- First gear of a small greased gearbox, fixed on a motor's shaft.
- Datum: the motor's face.
- Shaft: 3.175 mm across with a flat 1.2 mm from its axis; the flat runs from 3 to 8.5 mm, where the shaft ends.
- It drives a 40-tooth steel gear of module 0.8, 20 degrees, with a profile shift of -0.3. That gear lies 20.8 mm away and occupies 3 to 8 mm.
- The reduction is 10:3.
- Another gear turns on the same axis from 9 mm upward and must not be touched. It is loose on a 4 mm pin, with no stop of its own toward the motor; its underside has a recess 11 mm across and 1.4 mm deep.
- Torque 46 N mm in use, 64 at the current limit, both ways at 3,100 rpm.
- 40,000 a year.

A 10:3 reduction from 40 teeth means 12 teeth. Cut plainly, so few would be undercut at the root; a profile shift of +0.3 avoids that, and with the mate's -0.3 the centre distance stays 20.8 mm. Each tooth is thinned by 0.06 mm for backlash.

Sintering suits it: teeth and D-shaped bore come from one pressing, with nothing left to cut. The bore is 0.02 mm under the shaft for a light press, and the flat carries the torque.

The tooth load is small, 64 / 4.8 = 13 N. Between bore and tooth roots 2.5 mm of metal remains. A length of 5.5 mm covers the whole 5 mm face of the mate and ends flush with the shaft, half a millimetre below the next gear. That gap alone doesn't keep them apart: the gear can slide down its pin by the 0.5 mm and rub on the pinion's teeth. So an acetal washer of 4.5 x 10 x 1.7 mm is laid in the gear's recess, with grease, when the gearbox is put together; it stands on the pinion's end and keeps the two gears at least 1.7 - 1.4 = 0.3 mm apart. With the gear in its place at 9 mm, the washer has 0.5 + 1.4 - 1.7 = 0.2 mm of play.

CAD program (CadQuery, mm):

```python
"""Motor pinion. z = 0 is its lower end, 3 mm above the motor's face."""

import math
import cadquery as cq

SHIFT = 0.3  # profile shift of the 12-tooth pinions, taken back on their mates
BOX_M = 0.8
BOX_TEETH = (12, 40)
BOX_LEVELS = (3, 9, 15.3)  # first compound gear, second compound gear, output gear


def polar(radius, degrees):
    return (radius * math.cos(math.radians(degrees)), radius * math.sin(math.radians(degrees)))


def teeth(module, count, shift, backlash):
    """The outline of a 20 degree involute gear, with a tooth on +x."""
    pitch, pressure = module * count / 2, math.radians(20)
    base, tip, root = pitch * math.cos(pressure), pitch + module * (1 + shift), pitch - module * (1.25 - shift)

    def involute(a):
        return math.tan(a) - a

    def half(r):
        middle = (math.pi / 2 + 2 * shift * math.tan(pressure)) / count - backlash / (2 * pitch)
        return math.degrees(middle + involute(pressure) - involute(math.acos(min(base / r, 1))))

    def at(r, side, k):
        return polar(r, 360 * k / count + side * half(r))

    middle = (base + tip) / 2
    profile = cq.Workplane("XY").moveTo(*at(root, -1, 0))
    for k in range(count):
        if k:
            profile = profile.lineTo(*at(root, -1, k))
        profile = (
            profile.lineTo(*at(base, -1, k))
            .threePointArc(at(middle, -1, k), at(tip, -1, k))
            .lineTo(*at(tip, 1, k))
            .threePointArc(at(middle, 1, k), at(base, 1, k))
            .lineTo(*at(root, 1, k))
        )
    return profile.close()


def flatted(d, flat, length):
    """A shaft or bore with one flat toward +x."""
    y = math.sqrt((d / 2) ** 2 - flat**2)
    return cq.Workplane("XY").moveTo(flat, y).threePointArc((-d / 2, 0), (flat, -y)).close().extrude(length)


MOTOR_TIGHT = 0.02
FINE = 0.06  # backlash off each tooth in the gearbox
MOTOR_SHAFT = (3.175, 1.2, 8.5)  # diameter, flat, length

d, flat, length = MOTOR_SHAFT
result = (
    teeth(BOX_M, BOX_TEETH[0], SHIFT, FINE)
    .extrude(length - BOX_LEVELS[0])  # the next gear's washer stands on its upper end
    .cut(flatted(d - MOTOR_TIGHT, flat, length))
)
```
